A single central bolt holds each wheel of a sewer crawler on its axle. This part passes the bolt's clamping force to the hub.

- Bolt: M5, hexagon head 8 mm across flats, about 4 kN of preload.
- Hub: aluminium, with a flat boss of 24 mm diameter round a 12 mm bore. Two opposite keyways, 4 mm wide, open at the boss's face and reach 15.6 mm across.
- The axle's end lies 0.5 mm below the boss's face.
- The keys lie loose in slots that are open towards this part, and must not work their way out.
- It is exposed to sewage and grit, and the wheels come off often for cleaning.
- 240 a year.

The bolt's head is smaller than the hub's bore, so something has to bridge the gap and press on the boss alone. At 20 mm diameter the washer covers the keyways, 15.6 across, and so shuts the keys in. It still stays 2 mm inside the boss's edge.

It is 2.5 mm thick. Round the bolt's head, 4 kN shears π × 8 × 2.5 = 63 mm² at 64 MPa, which stainless 316 carries easily. Bending is the harder load. The head bears out to 6.9 mm diameter and the boss begins at 12, a lever of 2.55 mm, so each radian of the ring takes 4000 × 2.55 / 2π = 1620 N mm. At the hole's edge that is 6 × 1620 / (2.5² × 2.65 × ln(20 / 5.3)) = 440 MPa if nothing yields, and 316 yields at about 205, so this edge sets a little at the first tightening. The whole section, 7.35 mm wide, gives way only at 205 × 2.5² / 4 × 7.35 = 2350 N mm: the washer holds, with about 1.4 in hand and no more. A common M5 washer is far thinner and only 10 mm wide, so it would drop into the bore.

The hole is 5.3, close to the bolt, which keeps the washer central. I turn it from bar, flat on both faces, and chamfer the outer edge 0.5 for the hands that clean the wheels.

The part in CadQuery (millimetres):

```python
"""Wheel washer."""

import cadquery as cq

LEAD = 0.5  # chamfer on the outer edge
WHEEL_WASHER_T = 2.5

washer = (
    cq.Workplane("XY")
    .circle(20 / 2)
    .extrude(WHEEL_WASHER_T)
    .faces(">Z")
    .edges()
    .chamfer(LEAD)
    .faces(">Z")
    .workplane()
    .hole(5.3)
)

result = washer
```
